An alternator's stator holds a 400 V winding and, further out, a 50 V welding winding that people may touch through the electrode. Where both leave the core, their end turns lie against each other. This part separates them at each end.

Radii are from the axis, distances from the core's face:
- Welding end turns: radius 89.1 to 115, distance 6 to 26. They are in place first.
- In the slots, insulating channels separate the windings. Their outer faces are at radius 87.5, and they end at distance 13.
- The 400 V end turns come last. They lie inside the welding turns and then spread over their ends, out to radius 106.
- Insulation must be reinforced and solid, with at least 6.3 mm of surface path round every edge.
- Class H, 180 °C; varnish and vibration.
- 800 a year.

The barrier must follow hand-laid copper and leave no seam, so it is built up on the spot from layers of glass tape and varnished with the windings. A moulded ring would need a tool and would still leave gaps.

Its section is an L. The sleeve, inside radius 87.6, fits over the channels and fills the way to the welding turns: 1.5 mm thick. The flange covers their ends from 26 to 27.5 mm, where the 400 V turns spread outward.

The edges matter as much as the thickness. The sleeve begins 6 mm from the core while the channels run to 13, so they overlap by 7 mm. The flange reaches radius 113, which is 7 mm past the 400 V turns at 106. Both laps exceed the 6.3 mm of surface path that is asked for.

The model, in CadQuery:

```python
"""Phase barrier."""

import cadquery as cq

TURNS_R = 115
LAYER_GAP = (86, 87.5)
END_TURNS = (6, 26)
BARRIER_R = LAYER_GAP[1] + 0.1
BARRIER_T = 1.5

r, t, (low, high) = BARRIER_R, BARRIER_T, END_TURNS
barrier = (
    cq.Workplane("XZ")
    .polyline([(r, low), (r + t, low), (r + t, high), (TURNS_R - 2, high), (TURNS_R - 2, high + t), (r, high + t)])
    .close()
    .revolve(360, (0, 0, 0), (0, 1, 0))
)

result = barrier
```
